In a breaker's short-circuit release, a hinged steel armature is pulled against a U-shaped iron core round the busbar, and must drop off again once the fault is cleared. A separator is needed on the armature's flat face, 47 mm wide and 31 mm high, to fill the 0.2 mm that the hinge leaves between the shut armature and the core's two legs. These legs are 4 mm wide and land along the face's side edges, over its full height. A return spring, set to 27.5 N with the armature open, comes out of a 12 mm bore in the face, tilted 18° in the vertical plane, with its mouth centred 15.35 mm above the lower edge. Each breaker has three releases, so 12,000 separators are used a year.

Iron that touches iron keeps some magnetism and could hold the armature against its spring. The separator must therefore be non-magnetic: 0.2 mm brass foil puts a gap at each leg, 0.4 mm in the whole magnetic circuit, whenever the armature is shut.

One sheet covers the full 47 × 31 mm face. Both legs then land on the same thickness, over 2 × 4 × 31 = 248 mm², and the wide middle gives plenty of area for glue. Two loose strips would each have to be placed and held along an edge.

The tilted bore opens as an oval, 12 / cos 18° = 12.6 mm high. A 14 mm hole on the same centre clears it by 0.7 mm above and below and by 1 mm at the sides, so the foil's edge can't catch the spring. The outer corners have a 1 mm radius. The shape is flat and 12,000 are needed a year, so it is blanked in a die, and brass needs no plating here.

CAD program (FreeCAD, mm):

```python
"""Residual shim."""

import FreeCAD as App
import Part
from FreeCAD import Vector
from math import atan2, cos, degrees, dist, radians, sin, tan


def polar(centre, radius, angle):
    return (centre[0] + radius * cos(radians(angle)), centre[1] + radius * sin(radians(angle)))


def heading(start, end):
    return degrees(atan2(end[1] - start[1], end[0] - start[0]))


def swung(point, angle, origin=(0, 0)):
    """A point of a piece that is turned by angle and has its pivot at origin."""
    return polar(origin, dist((0, 0), point), heading((0, 0), point) + angle)


def seen_from(origin, point):
    return (point[0] - origin[0], point[1] - origin[1])


LOWER_FRONT = 117
CORE_SCREW_Z, CORE_FACE, ARMATURE_AT, ARMATURE_OPEN = 152, 106, (104, 176), 18
CORE_W = 47
SHIM_T = 0.2
CORE_BOTTOM = 136
CORE_TOP = 167
ARMATURE_SPRING_L = 25
ARMATURE_PLATE_ZS = (CORE_BOTTOM - ARMATURE_AT[1], CORE_TOP - ARMATURE_AT[1])

ARMATURE_FACE = CORE_FACE - ARMATURE_AT[0] - SHIM_T
ARMATURE_SPRING_SEAT = swung(seen_from(ARMATURE_AT, (LOWER_FRONT - ARMATURE_SPRING_L, CORE_SCREW_Z)), ARMATURE_OPEN)
SPRING_MOUTH_Z = ARMATURE_SPRING_SEAT[1] + (ARMATURE_FACE - ARMATURE_SPRING_SEAT[0]) * tan(radians(ARMATURE_OPEN))


def make_residual_shim():
    """Keeps the armature off the core's iron, so that it drops when the fault is cleared.

    Y points up from the hinge pin's axis, so the face's lower edge lies on y = -40; the side toward the core is z = 0.
    """
    z0, z1 = ARMATURE_PLATE_ZS
    shim = Part.makeBox(CORE_W, z1 - z0, SHIM_T, Vector(-CORE_W / 2, z0, 0))
    corners = [e for e in shim.Edges if e.BoundBox.ZLength > SHIM_T / 2]
    shim = shim.makeFillet(1, corners)
    hole = Part.makeCylinder(14 / 2, SHIM_T + 2, Vector(0, SPRING_MOUTH_Z, -1))
    return shim.cut(hole)


result = make_residual_shim()
Part.show(result)
```
